This piece closes the rear of a small frameless motor, carries the rotor's rear bearing and supports a 1 N m brake. From the housing's rear face, rearward positive, the neighbours are: a housing of 64 mm outside and 50.05 mm bore with four M2.5 threads on a 58 mm circle; end windings between 37.6 and 46.8 mm diameter that reach −2; a 15 × 24 × 5 bearing from −2.5 to 2.5, placed endwise by the shaft; and a 52 mm brake seated at 3.5 on three M2.5 screws on a 44 mm circle. The motor's 5.2 × 12 mm plug must pass through plate and brake at 22.5 mm radius, 150° anticlockwise (seen from the rear) from the one brake screw that lines up with a housing thread, the plate must fit in any quarter turn so that the cable can leave on the side wanted, the rotor runs at up to 3500 rpm, and 12 are needed a year.

Bearing and housing must share one axis, so the spigot (50.01 mm, 2.5 mm long) and the bearing seat are turned in one chucking. The material is 7075.

The spigot's face would run 0.5 mm into the windings. A groove from 32 to 47.6 mm diameter, 1.5 mm deep, clears them by 1 mm and leaves a 1.2 mm centring wall. The seat is 5.2 mm deep for a 5 mm bearing. The ring never touches the floor, and is bonded where the shaft puts it.

The flange is 2.5 mm thick, and its four holes at 90° allow the quarter turns. Behind it a 52 mm step, 1 mm high, carries the brake, whose threads run through 4.5 mm of metal. A 7.2 × 16 mm window passes the plug.

The part in FreeCAD (millimetres):

```python
"""Small end plate. z runs forward, into the motor, and the housing's rear face lies at z = -6."""

import math
import FreeCAD as App
import Part
from FreeCAD import Vector

CLEAR = {2.5: 2.9, 3: 3.4, 4: 4.5, 5: 5.5, 6: 6.6, 8: 9}
SLIP = 0.03
TIGHT = 0.01
LEAD_IN = 0.5
REAR = -6  # rear face of every motor housing
PLATE_Z = -8.5
BRAKE_Z = -9.5
SPIGOT_WALL, PLATE_BOSS = 1.2, 32  # wall of the ring that centres the plate in the housing, and diameter of the bearing's boss
BRAKE_D = 52
BRAKE_PCD = 44
LEAD_R, LEAD_ANGLE, LEAD_WINDOW = 22.5, 240, (7.2, 16)  # way of the motor's leads and plug through end plate and brake
PHASE_PLUG = (5.2, 12, 13)
ROTOR_BEARING = (15, 24, 5)  # 6802

body = 64
stator = 50
plate_pcd, plate_m, plate_screws = 58, 2.5, 4
Z = Vector(0, 0, 1)


def half_section(*corners):
    """The section of a turned piece; corners are (diameter, z)."""
    points = [Vector(diameter / 2, 0, z) for diameter, z in corners]
    return Part.Face(Part.makePolygon(points + points[:1]))


def polar(pcd, count, start=0, z=0):
    angles = [math.radians(start + 360 * k / count) for k in range(count)]
    return [Vector(pcd / 2 * math.cos(a), pcd / 2 * math.sin(a), z) for a in angles]


def holes(points, way, d, depth):
    """Round holes from the points along way."""
    return [Part.makeCylinder(d / 2, depth, p, way) for p in points]


def make_ring(inner, outer, z, length):
    base = Vector(0, 0, z)
    return Part.makeCylinder(outer / 2, length, base).cut(Part.makeCylinder(inner / 2, length, base))


def brake_points(z):
    return polar(BRAKE_PCD, 3, 30, z)


def plate_points(z):
    return polar(plate_pcd, plate_screws, 30, z)


def lead_window(z, depth):
    inner, (length, width) = -PHASE_PLUG[0] / 2 - 0.4, LEAD_WINDOW
    window = Part.makeBox(length, width, depth, Vector(LEAD_R + inner, -width / 2, z))
    upright = [e for e in window.Edges if e.BoundBox.ZLength > depth / 2]
    window = window.makeFillet(2.2, upright)
    return window.rotated(Vector(0, 0, 0), Z, LEAD_ANGLE)


def end_plate_blank():
    """The turned form of the end plate. Its bearing stands 0.2 off the shoulder, so that it is bonded where the shaft puts it."""
    top = PLATE_Z + ROTOR_BEARING[2]
    spigot, seat = stator + TIGHT, ROTOR_BEARING[1] + SLIP
    return half_section((21, BRAKE_Z), (BRAKE_D - 2 * 0.3, BRAKE_Z), (BRAKE_D, BRAKE_Z + 0.3), (BRAKE_D, PLATE_Z),
                        (body - SLIP, PLATE_Z), (body - SLIP, REAR), (spigot, REAR),
                        (spigot, top - 0.2), (spigot - 2 * 0.2, top),
                        (seat + 2 * LEAD_IN, top), (seat, top - LEAD_IN),
                        (seat, PLATE_Z - 0.2), (21, PLATE_Z - 0.2))


groove = make_ring(PLATE_BOSS, stator - 2 * SPIGOT_WALL, REAR + 1, ROTOR_BEARING[2])
plate = end_plate_blank().revolve(Vector(0, 0, 0), Z, 360)
plate = plate.cut(groove)  # for the end winding
plate = plate.cut(holes(plate_points(PLATE_Z), Z, CLEAR[plate_m], 6))
plate = plate.cut(holes(brake_points(BRAKE_Z), Z, 2.5, 6))
plate = plate.cut(lead_window(BRAKE_Z, 8))

result = plate.removeSplitter()
Part.show(result)
```
